The deck cover of a welding cart needs a side wall on each side, 400 a year in all, to close the gap down to the removable side panels. Measure from the middle one of three M5 hanger screws, which are 280 mm apart along the frame's top rail. The deck's underside is 115 mm up, from 424 mm in front to 373 mm behind. From there the cover slopes down to 39.5 mm up, at 470 mm in front and 425 mm behind. The front panel's side fills the corner ahead of 442 mm, up to 38 mm above the datum. From 34.5 mm below the datum down, it reaches further back, to 383.5 mm in front. The side panel weighs about 13 kg, hangs on the same three screws and hides everything from 21 mm above them down, or at its sloping ends from 29 mm below them. Two M8 handle bolts pass 403.5 mm behind, 43.5 and 88.5 mm down, and the handle's arm must seat flat there. Hands touch the visible edges.

A flat piece can serve both sides if all its holes go straight through, so I keep it flat: 1.5 mm DC01, laser cut, then welded under the cover and powder coated with it.

The upper outline follows the inside of the deck and its two slopes. At the front the lower edge steps up to stay 1 mm clear of the front panel. The main lower edge is 33.5 mm below the hanger screws, so the side panel hides it.

At the rear a 45 mm wide tail runs down past both handle bolts and ends 15 mm below the lower one. Without it, the handle's arm would rest on sheet at the top and on nothing lower down.

The hanger holes are 5.5 mm, so the screws clamp the skirt to the rail. The handle's are 10 mm and leave room for weld distortion. The cut edges are broken by 0.2 mm.

CAD program (CadQuery, mm):

```python
"""Cover skirt. z counts from the ground, with the hanger screws at 1053.5; y counts from the middle one, and -y is the front."""

import cadquery as cq

SKIN = 1.5
EDGE_BREAK = 0.2  # brushed onto the cut edges of outer sheets that are too large for the tumbler
HALF_LENGTH = 442
SHOULDER = 1025
DECK, DECK_FRONT, DECK_REAR = 1170, -424, 373
NOSE = -470
CREASE = 1093
WALL_Y = 425  # outer faces of grille and rear panels
TUBE = 40
BEARER_HEIGHT = 80
POST_Y = WALL_Y - SKIN - TUBE / 2
PLATE_T = 15
PLATE_Z = DECK - SKIN - PLATE_T
RAIL_Z = PLATE_Z - BEARER_HEIGHT - TUBE / 2
LIP_SCREWS = (-280, 0, 280)
HANDLE_BOLTS = (965, 1010)
CLEAR = {3: 3.4, 4: 4.5, 5: 5.5, 6: 6.6, 8: 9, 10: 11, 16: 17}

SKIRT_Z = SHOULDER - 5

top, crease, low = DECK - SKIN, CREASE - 0.5, HANDLE_BOLTS[0] - 15
corners = [
    (DECK_FRONT + 0.9, top),
    (NOSE + 1.5, crease),
    (1 - HALF_LENGTH, crease),
    (1 - HALF_LENGTH, SKIRT_Z),
    (POST_Y - 25, SKIRT_Z),
    (POST_Y - 25, low),
    (WALL_Y - 1.6, low),
    (WALL_Y - 1.6, crease),
    (DECK_REAR - 0.9, top),
]

# round holes, which screws and bushes fill, stay square
holes = (
    cq.Workplane("YZ")
    .pushPoints([(y, RAIL_Z) for y in LIP_SCREWS])
    .circle(CLEAR[5] / 2)
    .extrude(SKIN, both=True)
    .pushPoints([(POST_Y, z) for z in HANDLE_BOLTS])
    .circle(10 / 2)
    .extrude(SKIN, both=True)
)

result = (
    cq.Workplane("YZ")
    .polyline(corners)
    .close()
    .extrude(SKIN / 2, both=True)
    .edges("|X")
    .edges(">Z")
    .fillet(2)
    .faces("<X or >X")
    .edges()
    .chamfer(EDGE_BREAK)
    .cut(holes)
)
```
